The geared drive of a small quadcopter rotor needs one carrier for motor and bearings. Datum: rotor axis; u outward along the arm, z up from the joint between the arm's halves.

- Motor: can 8.5 round, 20 long, shaft down, front face at z -6. A 10-tooth pinion meshes with a 53-tooth gear, module 0.35, so its axis lies at u -11.03.
- Two bronze bushes, 4 outside, 3 long, for a 1.96 shaft. Gear hub below z -5.8; gear teeth, out to 9.5 from the rotor axis, below z -7.6; adapter above z 13.9.
- Arm: clamps a 1 mm plate under z 0 with 1.4 screws at (-6.8, ±8.7) and (-23.5, 0); pins 1.4 round at (0, ±11.1).
- Collar round the upper bearing: bore 6.5.
- Guard tab, 13 wide, slides on z 0 to u -3.5, forked 6.9 wide (7.5 at its foot) round the bearing tube and notched 0.9 x 0.9 low on its +v edge. Guide it and refuse it upside down. Its catch is a tongue from u 4.4 to 12.4, with a barb 0.5 below z 0 from u 11.1 on.
- Lift 0.73 N; rotor torque up to 11.5 mN m.
- Humidity varies. 800,000 a year.

Gear teeth this small lose more than half of their overlap if the centres drift by a tenth (the contact ratio falls from 1.45 to 1.18), so both axes sit in one piece and one mould sets their distance. Unfilled acetal hardly swells in damp air and stands the stretch of three press fits.

A sleeve grips the motor in an 8.42 mm bore, with the full 0.08 mm of press over only 2.9 mm of length. Above that the bore opens by 0.6° a side, which lets the press fade out over 3.8 mm more, and then flares, so the motor enters easily and the core comes out. The bush seats are 3.94 mm wide, at the two ends of a tube 6.5 mm across at its root. That puts the bushes' middles 16.3 mm apart, about the most that gear and adapter allow. Between them the bore is about 2.8 mm, which clears the shaft.

A web ties sleeve to tube against the gears' push. The plate reaches out to three screws and two pins.

Two upright guides leave the guard's tab 0.15 mm a side. A low step on one of them fits the tab's notch and blocks it upside down. The plate ends at u 10.2, short of the catch's barb, and a window in it keeps it clear of the tongue.

The part in build123d (millimetres):

```python
"""Motor frame. Motor sleeve, bearing tube and the guard's guides on one plate, drawn about the rotor axis; the brief's z 0 is z 27 here."""

from math import atan2, cos, degrees, hypot, radians, sin, tan
from build123d import *

ARM_LONG = 50  # fold axis to rotor axis
SEAM = 27  # the arm's halves part at this height, the brief's z 0
WALL = 1
RIB_DRAFT = 0.7
FILLET = WALL / 2
GAP = 0.1
PLAY = 0.2
SMALL_CLEAR = 1.6
TONGUE_SLOT = 1
ARM_SCREW_U = 26.5
POD_SCREW_R, POD_SCREW_ANGLE = 11.1, 128
FRAME_PIN_D, FRAME_ARM_W = 1.4, 3.1  # two pins in the arm's lower half locate the motor frame
TAB_HALF = 6.5
TAB_END = -3.5
GUIDE_PLAY, GUIDE_END, GUIDE_HIGH, TAB_KEY = 0.15, 10.2, 2.4, 0.9  # the frame's guides beside the tab; a step in one keeps out a guard that is upside down
CATCH_ROOT = 4.4
CATCH_W = 4.4
MODULE = 0.35
PINION_TEETH = 10
GEAR_TEETH = 53
MOTOR_OFFSET = MODULE * (PINION_TEETH + GEAR_TEETH) / 2
MOTOR_D = 8.5
MOTOR_Z = 21
SLEEVE_R, SLEEVE_TOP, MOTOR_SEAT_L, MOTOR_PRESS = 5.3, 30, 2.9, 0.08
PLATE_T = 1
PLATE_Z = SEAM - PLATE_T
TUBE_R, TUBE_LOW, TUBE_HIGH, TUBE_BORE = 3.25, 21.6, 40.3, 2.8
BUSH_D = 4
BUSH_L = 3
BUSH_PROUD = 0.3
BUSH_PRESS = 0.06


def slope(angle):
    return tan(radians(angle))


def polar(r, angle, u=0):
    return u + r * cos(radians(angle)), r * sin(radians(angle))


POD_SCREWS = [polar(POD_SCREW_R, side * POD_SCREW_ANGLE, ARM_LONG) for side in (1, -1)]


def block(x0, x1, y0, y1, z0, z1, draft=0):
    """A rib or pocket with these sides at z0, narrowing toward z1."""
    with BuildPart() as part:
        with BuildSketch(Plane.XY.offset(z0)):
            with Locations(((x0 + x1) / 2, (y0 + y1) / 2)):
                Rectangle(abs(x1 - x0), abs(y1 - y0))
        if draft:
            with BuildSketch(Plane.XY.offset(z1)):
                with Locations(((x0 + x1) / 2, (y0 + y1) / 2)):
                    Rectangle(*(abs(size) - 2 * abs(z1 - z0) * slope(draft) for size in (x1 - x0, y1 - y0)))
            loft(ruled=True)
        else:
            extrude(amount=z1 - z0)
    return part.part


def peg(d, z0, z1, draft=0, at=(0, 0)):
    """A boss or core pin of diameter d at z0, narrowing toward z1."""
    with BuildPart() as part:
        with BuildSketch(Plane.XZ):
            Polygon((0, z0), (d / 2, z0), (d / 2 - abs(z1 - z0) * slope(draft), z1), (0, z1), align=None)
        revolve(axis=Axis.Z)
    return part.part.moved(Location(at))


def lead_in(d, z, way, size=0.3, at=(0, 0)):
    """The chamfer at the mouth of a bore of diameter d that runs from z along way."""
    return peg(d + 2 * size, z, z + way * (size + 0.1), 45, at)


def corners(shape, hollow=True, turn=50):
    """The edges at which two faces meet in a hollow corner, or a proud one, of more than turn degrees."""
    beside = {}
    for face in shape.faces():
        for edge in face.edges():
            beside.setdefault(edge, []).append(face)
    normals = {edge: [face.normal_at(edge @ 0.5) for face in faces] for edge, faces in beside.items() if len(faces) == 2}
    return [edge for edge, (a, b) in normals.items() if a.get_angle(b) > turn and (a.cross(edge % 0.5).dot(b) > 0) == hollow]


motor, guide = (-MOTOR_OFFSET, 0), TAB_HALF + GUIDE_PLAY
screws_at, pins_at = [(u - ARM_LONG, v) for u, v in (*POD_SCREWS, (ARM_SCREW_U, 0))], [(0, side * POD_SCREW_R) for side in (1, -1)]
with BuildPart() as frame:
    with BuildSketch(Plane.XY.offset(PLATE_Z)):
        for u, v in screws_at + pins_at:
            with Locations((u / 2, v / 2)):
                SlotCenterToCenter(hypot(u, v), FRAME_ARM_W, rotation=degrees(atan2(v, u)))
        half = [(-MOTOR_OFFSET, 4), screws_at[0], (TAB_END, guide + WALL), (GUIDE_END, guide + WALL)]
        Polygon(*[(u, -v) for u, v in half], *half[::-1], align=None)
        with Locations((CATCH_ROOT, 0)):
            Rectangle(GUIDE_END, CATCH_W + 2 * TONGUE_SLOT, align=(Align.MIN, Align.CENTER), mode=Mode.SUBTRACT)
        with Locations(*screws_at):
            Circle(SMALL_CLEAR / 2, mode=Mode.SUBTRACT)
        with Locations(*pins_at):
            Circle((FRAME_PIN_D + GAP) / 2, mode=Mode.SUBTRACT)
    extrude(amount=PLATE_T)
    for end in (TUBE_LOW, TUBE_HIGH):
        add(peg(2 * TUBE_R, SEAM, end, RIB_DRAFT))
    for end in (MOTOR_Z - 1, SLEEVE_TOP):
        add(peg(2 * SLEEVE_R, SEAM, end, RIB_DRAFT, motor))
    for end in (TUBE_LOW + 1, SLEEVE_TOP - 0.5):
        add(block(-MOTOR_OFFSET, 0, -0.6, 0.6, SEAM, end, RIB_DRAFT))
    fillet([edge for edge in corners(frame.part) if edge.bounding_box().size.Z < GAP], FILLET)  # the roots of tube, sleeve and web
    for side in (1, -1):
        add(block(TAB_END, GUIDE_END, side * guide, side * (guide + WALL), SEAM, SEAM + GUIDE_HIGH))
    add(block(TAB_END, GUIDE_END, TAB_HALF - TAB_KEY + PLAY, guide, SEAM, SEAM + TAB_KEY - PLAY))
    add(peg(MOTOR_D - MOTOR_PRESS, MOTOR_Z, SLEEVE_TOP, at=motor), mode=Mode.SUBTRACT)
    for z, draft in ((MOTOR_Z + MOTOR_SEAT_L, 0.6), (SLEEVE_TOP - 1.5, 10)):  # over its straight seat the bore has draft, and then a lead-in
        add(peg(MOTOR_D - MOTOR_PRESS, z, SLEEVE_TOP, -draft, motor), mode=Mode.SUBTRACT)
    add(peg(6, MOTOR_Z, MOTOR_Z - 1, at=motor), mode=Mode.SUBTRACT)
    for end, way in ((TUBE_LOW, 1), (TUBE_HIGH, -1)):
        add(peg(BUSH_D - BUSH_PRESS, end, end + way * (BUSH_L - BUSH_PROUD)), mode=Mode.SUBTRACT)
        add(peg(TUBE_BORE, (TUBE_LOW + TUBE_HIGH) / 2, end, -RIB_DRAFT), mode=Mode.SUBTRACT)
        add(lead_in(BUSH_D - BUSH_PRESS, end, way), mode=Mode.SUBTRACT)

result = frame.part
```
